Needed: 50,000 a year, to close the underside of a mini servo and protect its circuit board. Heights are from the servo's underside, x from mid length.

- The case above ends at 6.4, outline 27 x 12.5 mm, with a tongue 26 x 11.5 mm that reaches 0.6 mm lower.
- Four pan-head screws, 1.2 x 20 with heads 2 x 0.6 mm, enter from below at (±11.9, ±4.55). Their tips must end between 21.5 and 23.
- The board hangs from the motor's tabs: x -10 to 9.9, 10.2 mm wide, underside at 2.1. Parts under it are up to 1.1 mm tall; its edges near the corners are bare. Knocks must not tear it off.
- A flat lead, three cores of 1.1 mm and 3.4 mm wide in all, leaves the +x end wall at 7.5, through a notch 4.8 mm wide that reaches up to 8.6 and cuts through the tongue too. Its grommet opens downward there, so the lead can fold down within the outline. Servo and lead must drop together through a cut-out of 27.5 x 13 mm.

The lead decides the shape. The end wall already lies 0.25 mm from the cut-out's edge, so the lead cannot hang outside it. A channel 3.7 mm wide and 1.2 deep takes the folded cores inside the outline. The board's room stops short there, which leaves a 0.8 mm wall behind the channel.

It is a PBT-GF30 moulding. The channel runs out through the underside, so the mould needs no slide for it.

The floor is 0.7 mm thick, which leaves 1.4 mm under the board for its parts. Four small ledges end 0.2 mm below the board's edges. They carry nothing in normal use and catch the board in a knock.

The screw heads sit in counterbores 2.2 mm deep, which puts the tips at 22.2 and hides the heads. The posts round them are 3.4 mm across, leaving 0.6 mm of wall towards the board and about 0.4 towards the outside. A rebate takes the tongue with 0.1 mm of play each side.

The model, in CadQuery:

```python
"""Bottom cover."""

import math

import cadquery as cq

LENGTH = 27
WIDTH = 12.5
CORNER_R = 0.8
LOW_SEAM = 6.4
DRAFT = 0.6
WALL, FLOOR, INSIDE_R, LOCATING_PLAY, LEAD_IN = 0.9, 0.7, 0.3, 0.1, 0.2
ROOM = (LENGTH - 2 * WALL, WIDTH - 2 * WALL)
TONGUE_THICK, TONGUE_HIGH, TONGUE_TAPER = 0.4, 0.6, 5
SCREW_PLACES = [(sx * 11.9, sy * 4.55) for sx in (1, -1) for sy in (1, -1)]
SCREW_SEAT = 2.2
SCREW_CLEAR_D = 1.3
COUNTERBORE_D = 2.2
FOOT_POST_R = 1.7
RIB = 0.8
LEDGE_XS, LEDGE_Y, LEDGE_LENGTH, LEDGE_GAP = (-8.5, 8), 5, 1, 0.2
MOTOR_LENGTH = 15
MOTOR_Z = 17.9
BOARD_THICK = 0.8
BOARD_Z = MOTOR_Z - MOTOR_LENGTH - BOARD_THICK
CHANNEL_WIDTH, CHANNEL_X = 3.7, LENGTH / 2 - 1.2  # the lead folds down into it, to pass a 27.5 x 13 mounting cut-out


def level(z):
    return cq.Workplane("XY", origin=(0, 0, z))


def rounded_rect(length, width, radius):
    return cq.Sketch().rect(length, width).vertices().fillet(radius)


def room(mouth, end, post_r, short=0):
    """The hollow of a case part between two heights, so much short at the lead's end. It leaves a screw post in each corner, and all its corners are round."""

    def outline(inset):
        return (
            cq.Sketch()
            .push([(-short / 2, 0)])
            .rect(ROOM[0] - short - 2 * inset, ROOM[1] - 2 * inset)
            .reset()
            .push(SCREW_PLACES)
            .circle(post_r + inset, mode="s")
            .reset()
            .clean()
            .vertices()
            .fillet(INSIDE_R + LEAD_IN - inset)
        )

    draft_inset = abs(end - mouth) * math.tan(math.radians(DRAFT))
    return (
        level(mouth)
        .placeSketch(outline(0), outline(draft_inset).moved(cq.Location((0, 0, end - mouth))))
        .loft()
        .faces(">Z" if end > mouth else "<Z")
        .edges()
        .fillet(INSIDE_R)
    )


ledge = LOW_SEAM - TONGUE_HIGH
cover = (
    level(LOW_SEAM)
    .placeSketch(rounded_rect(LENGTH, WIDTH, CORNER_R))
    .extrude(-LOW_SEAM, taper=DRAFT)
    .faces("<Z")
    .edges()
    .fillet(LEAD_IN)
)

# Rebate for the tongue, and the room for the board
rebate = (
    level(LOW_SEAM)
    .placeSketch(
        rounded_rect(*(size + 2 * (TONGUE_THICK + LOCATING_PLAY) for size in ROOM), CORNER_R - TONGUE_THICK)
    )
    .extrude(-TONGUE_HIGH, taper=TONGUE_TAPER)
)
cover = cover.cut(rebate).cut(room(ledge, FLOOR, FOOT_POST_R, ROOM[0] / 2 - CHANNEL_X + RIB))

# Channel for the lead
channel = (
    cq.Workplane("XY", origin=(CHANNEL_X + CHANNEL_WIDTH / 2, 0, LOW_SEAM))
    .placeSketch(rounded_rect(CHANNEL_WIDTH, CHANNEL_WIDTH, INSIDE_R))
    .extrude(-LOW_SEAM, taper=-DRAFT)
)
cover = cover.cut(channel)

# Screw holes, counterbored for the heads
cover = cover.cut(level(0).pushPoints(SCREW_PLACES).circle(SCREW_CLEAR_D / 2).extrude(ledge))
cover = cover.cut(level(0).pushPoints(SCREW_PLACES).circle(COUNTERBORE_D / 2).extrude(SCREW_SEAT))

# Ledges just under the board, which catch it in a knock
ledges = (
    level(FLOOR)
    .pushPoints([(x, side * LEDGE_Y) for x in LEDGE_XS for side in (1, -1)])
    .rect(RIB, LEDGE_LENGTH)
    .extrude(BOARD_Z - LEDGE_GAP - FLOOR)
)
result = cover.union(ledges)
```
